- The sliding half of a screen stand's upright on a driving simulator; two stand side by side.
- It slides over a fixed round post, 28 mm in diameter. Datum: an M8 pin that runs fore and aft through both. The post's top is 100 mm above the pin in the middle setting and moves 40 mm either way with the height.
- A tube that carries the upper screen rail rests on the mast's top, 232 mm above the pin.
- At the lowest setting a fixed collar lies 182 mm below the pin.
- A clamping knob's M8 thread is in a boss, 20 mm square and 8 mm thick, welded to the mast's outer side 167 mm below the pin.
- The screens load each upright with about 20 N m, back towards the driver. They mustn't rattle while the seat moves.
- One person sets the height, with the pin out.
- Annual quantity: 10.

The post decides the section. A 35 mm square tube with a 3 mm wall has a 29 mm bore, so stock tube slides on the 28 mm post without machining, if it's ordered with the weld bead inside removed. Left on, the bead can take up the whole millimetre. Strength comes free: 20 N m on 3,780 mm³ is 5 MPa in S235.

Play is the real problem. One millimetre over a short overlap would let the screens nod. So the mast runs 180 mm below the pin, and with the post's top 100 mm above it they overlap by 280 mm, which limits the tilt to about 0.2°. At the lowest setting the end still clears the collar.

The pin's hole is 8.4 mm, through both walls. Near the lower end, 13 mm up, one side wall has a 9 mm hole for a clamping knob's screw. Tight, it presses the post sideways against the far wall, stops the rattle, and holds the mast while the pin is out. Loose, it holds nothing: both masts slide together under about 19 kg of screens and stand, and can drop up to 82 mm onto the collars. So one person takes the screens off before loosening the knobs, which leaves about 8 kg to hold, and keeps fingers out of the gap above the collars.

The tube is sawn 412 mm long and drilled in a jig, so that both masts match. Its end edges are broken on the mill.

CAD program (build123d, mm):

```python
"""Stand mast."""

from functools import cache
from build123d import *

WALL = 2
POST_PIN = 800
MAST_W, MAST_WALL, MAST_LOW, MAST_TOP, MAST_KNOB_Z = 35, 3, 620, 1032, 633
CLEAR = {4: 4.5, 6: 6.6, 8: 9, 10: 11}
SNUG = {8: 8.4, 12: 12.3}  # holes in which a bolt locates


def aim(at, z, x=None):
    """A place whose z axis points the given way."""
    return Location(Plane(origin=at, z_dir=z, x_dir=x))


def box_section(w, h, wall=WALL):
    with BuildSketch() as s:
        RectangleRounded(w, h, wall + 1)
        RectangleRounded(w - 2 * wall, h - 2 * wall, 1, mode=Mode.SUBTRACT)
    return s.sketch


def box_tube(w, h, start, end, holes=(), wall=WALL):
    """A tube along x, w wide and h high, with (x, diameter) holes through both walls."""
    with BuildPart() as p:
        extrude(Plane.YZ.offset(start) * box_section(w, h, wall), end - start)
        for x, d in holes:
            with Locations((x, 0, 0)):
                Cylinder(d / 2, 2 * h, mode=Mode.SUBTRACT)
    return p.part


MAST_HOLES = [(POST_PIN - MAST_LOW, SNUG[8])]
MAST_KNOB = aim((MAST_KNOB_Z - MAST_LOW, MAST_W / 2, 0), (0, 1, 0), (1, 0, 0))


@cache
def make_stand_mast():
    """The mast lies along x from its lower end; the pin's hole is at x = 180, and z runs fore and aft.

    The bolt sets its height; the knob takes up its play on the post."""
    with BuildPart() as p:
        add(box_tube(MAST_W, MAST_W, 0, MAST_TOP - MAST_LOW, MAST_HOLES, MAST_WALL))
        with Locations(MAST_KNOB):
            Hole(CLEAR[8] / 2, 2 * MAST_WALL)
    return p.part


result = make_stand_mast()
```
